- This fork holds the upper eye of a linear actuator on an upright steel wall, 4 mm thick.
- Actuator eye: 25.4 mm wide, 12 mm radius, for a 10 mm pin that lies level and parallel to the wall.
- Actuator body: begins 20 mm below the pin and reaches 24 mm from the pin's axis toward the wall. It must keep at least 5 mm from the wall, and tilts up to 1° toward it.
- Wall: flat strip 84 mm wide behind the fork.
- Load: 1,500 N along the wall, up or down, when the actuator stalls.
- Damp interior of a cleaning machine.
- Two in each machine, 600 a year.

A U bent from 25 × 4 mm flat bar gives both legs and the back in one piece, with no cut blank. S235 welds to the wall and is coated with it.

- The gap is 26 mm, which leaves the eye 0.6 mm of play.
- The pin stands 32 mm from the back, so the actuator's body passes the wall with 7 mm to spare when it tilts.
- The load acts across the legs, along their 25 mm width. The two together see 1,500 × 32 / (2 × 4 × 25² / 6) = 58 MPa at the back.
- Both holes are drilled in line after bending, at 10.2 mm, so that the pin goes straight through.
- The legs run 13 mm past the pin's axis, which leaves 7.9 mm of metal beyond the hole.

CAD program (CadQuery, mm):

```python
"""Clevis."""

import cadquery as cq

PIN_HOLE = 10.2
CLEVIS_T, CLEVIS_GAP, CLEVIS_W, CLEVIS_PIN, CLEVIS_EYE = 4, 26, 25, 32, 13


def make_clevis(pin=CLEVIS_PIN):
    """Built on its back, z = 0."""
    half = CLEVIS_GAP / 2 + CLEVIS_T
    high = pin + CLEVIS_EYE
    radius = CLEVIS_T  # The inside radius is one thickness.
    gap = (
        cq.Workplane("XY", origin=(0, 0, CLEVIS_T))
        .box(CLEVIS_W, CLEVIS_GAP, high - CLEVIS_T, centered=(True, True, False))
        .faces("<Z").edges("|X").fillet(radius)
    )
    pin_hole = cq.Workplane("XZ").center(0, pin).circle(PIN_HOLE / 2).extrude(half, both=True)
    return (
        cq.Workplane("XY")
        .box(CLEVIS_W, 2 * half, high, centered=(True, True, False))
        .faces("<Z").edges("|X").fillet(radius + CLEVIS_T)
        .cut(gap)
        .cut(pin_hole)
    )


result = make_clevis()
```
